- Encloses the two large motors on a robot's turret and keeps spatter and coolant off their plugs.
- Datum: turret deck and first axis; x forward, y toward the motors.
- Motor 1 stands at (0, 105), 130 mm square and 190 mm tall. Its larger plug leaves toward -x from x = -80, 135 mm up.
- Motor 2 lies across at x = 150, 125 mm up, 130 mm square, and ends at y = 176. Its larger plug leaves toward -x from x = 130, y = 121, 207 mm up.
- A turret wall at y = 0 closes the side from x = 38 forward. Its edge runs from x = 224 at the deck through (278, 104), (278, 258), (256, 286) and (120, 286) to (40, 302), given as x and height. Its 3 mm foam tape is to be squeezed to 2 mm.
- A separate cable cover, 60 mm high, fills the deck up to y = 28 behind x = 31. Cables come through from it at x = -116, in a space 56 × 36 mm. A 6 mm foam tape, squeezed to about 4 mm, closes the gap between the two covers.
- The deck has four 6.6 mm holes, open from below, at (-173, 70), (-173, 174), (197, 174) and (199, 22).
- It must lift off without disturbing motors or cables. 600 a year.

Only its own weight and knocks load this hood, so A356 with 6 mm walls, 4.7 mm at the rear wall's foot, is enough. Sand casting over one core suits 600 a year and allows a stepped shape that a folded sheet box would need many seams for.

It is open below and toward the turret wall, and those two rims are milled. The wall rim stops at y = 2, which squeezes the tape. Outside it measures 474 × 189 mm and 303 mm high.

The far wall clears motor 2 by about 8 mm. A ledge passes 6 mm over motor 1, and the rear wall leaves about 100 mm for that motor's plug and the cable's bend. A step behind x = 38 makes room for the cable cover, with a 56 × 36 mm notch for the cables.

The parting lies 100 mm above the deck, and the sides draft both ways from it. Four 24 mm bosses are tapped M6 from below, so no screw head lies in the spatter.

It cannot lift straight off, as the front holes lie under motor 2, which reaches x = 215. Centred on its hole, the far front boss would start at x = 185 and have to go more than 30 mm forward. So all four bosses stand 4 mm outward of their threads, toward the front and rear walls, which leaves 5 mm of metal on the inner side. The front ones start at x = 189 and 191. The hood rises 35 mm, goes 28 mm forward and only then comes up, 2 mm clear of motor 2.

That brings the rear rim to x = -154 and the boss at y = 70 to x = -137, where they would catch the cable of a straight plug on motor 1. The cables' designer is therefore asked for an angled plug there that turns its cable within 70 mm, by x = -150. All cables are to be tied ahead of x = -130 where they pass that boss, and to lie under 30 mm high as far as y = 40, where the raised rim goes over them. The rim then clears motor 1's plug by 4 mm, and the boss clears the cables by 7 mm. Until the plug and cables are so changed, the hood does not lift off clear of them, and it is not to be made before their designer has agreed.

The part in CadQuery (millimetres):

```python
"""Shoulder cover. The first axis is at x = y = 0, and the turret deck lies at z = 400."""

import cadquery as cq

SHOULDER_AHEAD, SHOULDER_HIGH = 150, 525
STOCK = 3
SLOPE = 0.02  # draft of deep faces
SEAM = 2

DECK = 400
COVER_WALL, COVER_PARTING = 6, 500
COVER_SIDE = [(-187, DECK - STOCK), (212, DECK - STOCK), (214, DECK + 2), (278, COVER_PARTING), (275, 652), (254, 682), (118, 684), (26, 703), (-142, 703), (-192, 650), (-196, COVER_PARTING)]  # level roof
COVER_END = [(-1, 370), (-4, COVER_PARTING), (0.5, 720), (160, 720), (187, 672), (191, COVER_PARTING), (188, 370)]
COVER_LOW_STEP, COVER_HIGH_STEP = [(-260, -60), (38, -60), (38, 14), (22, 30), (-260, 30)], [(-300, -60), (20, -60), (20, 50), (-30, 98), (-150, 98), (-300, 220)]
COVER_LEDGE = [(-260, 490), (-202, 490), (-168, 602), (100, 602), (100, 740), (-260, 740)]
NOTCH_X, NOTCH_WIDE, NOTCH_HIGH = -116, 56, 36  # the cables' way between the two covers

# ISO 4762 screws
SCREW_SPOTS = [(-173, 70), (-173, 174), (197, 174), (199, 22)]
SCREW_SIZE, SCREW_LENGTH, SCREW_GRIP = 6, 30, 18
PITCH, TAP_DRILL = 1, 5  # ISO 261
THREAD_DEPTH = SCREW_LENGTH - SCREW_GRIP + 2 * PITCH
DRILL_DEPTH = THREAD_DEPTH + 2 * PITCH


def set_in(points, inset):
    """An outline, counter-clockwise, with every side moved inward."""
    area = sum(a[0] * b[1] - a[1] * b[0] for a, b in zip(points, points[1:] + points[:1]))
    ring = [cq.Vector(*p) for p in (points if area > 0 else points[::-1])]
    inward = [cq.Vector(0, 0, 1).cross(b - a).normalized() for a, b in zip(ring, ring[1:] + ring[:1])]
    return [(p + (m + n) * (inset / (1 + m.dot(n)))).toTuple()[:2] for p, m, n in zip(ring, inward[-1:] + inward, inward)]


def through(face, points, inset=0):
    """An outline extruded through everything."""
    return cq.Workplane(face).polyline(set_in(points, inset)).close().extrude(1000, both=True)


def section(points, rise, inset):
    """An outline at a height over the parting."""
    return cq.Wire.makePolygon([cq.Vector(x, y, COVER_PARTING + rise) for x, y in set_in(points, inset)], close=True)


def shoulder_cover_body(wall=0):
    """The enclosure's outside, or with wall its room, which is open below and toward the turret's wall."""
    side = [(x, z - 3 * wall) if z < DECK else (x, z) for x, z in COVER_SIDE]
    end = [(y - 3 * wall if y < 10 else y, z) for y, z in COVER_END]
    body = through("XZ", side, wall).intersect(through("YZ", end, wall))
    for reach in (-150, 250):
        step = cq.Solid.makeLoft([section(COVER_LOW_STEP, rise, -wall - abs(rise) * SLOPE) for rise in (0, reach)])
        body = body.cut(cq.Workplane(obj=step))
    # the ledge
    step = cq.Solid.makeLoft([section(COVER_HIGH_STEP, rise, -wall - rise * SLOPE) for rise in (-20, 250)])
    ledge = cq.Workplane(obj=step).intersect(through("XZ", COVER_LEDGE, -wall))
    return body.cut(ledge)


COVER_BOSS_D, COVER_BOSS_HIGH = 24, 26
COVER_BOSSES = [(x + (4 if x > 0 else -4), y) for x, y in SCREW_SPOTS]  # outward of their threads, to clear motor 2 and the cables sooner

deck = cq.Workplane("XY", origin=(0, 0, DECK))

bosses = (
    cq.Workplane("XY", origin=(0, 0, DECK - STOCK))
    .pushPoints(COVER_BOSSES)
    .circle(COVER_BOSS_D / 2)
    .extrude(COVER_BOSS_HIGH)
)
room = shoulder_cover_body(COVER_WALL).cut(bosses)

sole = deck.rect(460, 420).extrude(-(STOCK + 1))
rim = cq.Workplane("XZ", origin=(SHOULDER_AHEAD, SEAM, SHOULDER_HIGH)).rect(300, 400).extrude(7)
notch = (
    cq.Workplane("XY", origin=(NOTCH_X, 34, DECK))
    .rect(NOTCH_WIDE, 40)
    .extrude(NOTCH_HIGH)
    .edges("|Z")
    .fillet(11)
)
threads = deck.pushPoints(SCREW_SPOTS).circle(SCREW_SIZE / 2).extrude(THREAD_DEPTH)
drills = deck.pushPoints(SCREW_SPOTS).circle(TAP_DRILL / 2).extrude(DRILL_DEPTH)

cover = (
    shoulder_cover_body()
    .cut(room)
    .cut(sole)
    .cut(rim)
    .cut(notch)
    .cut(threads)
    .cut(drills)
)

result = cover
```
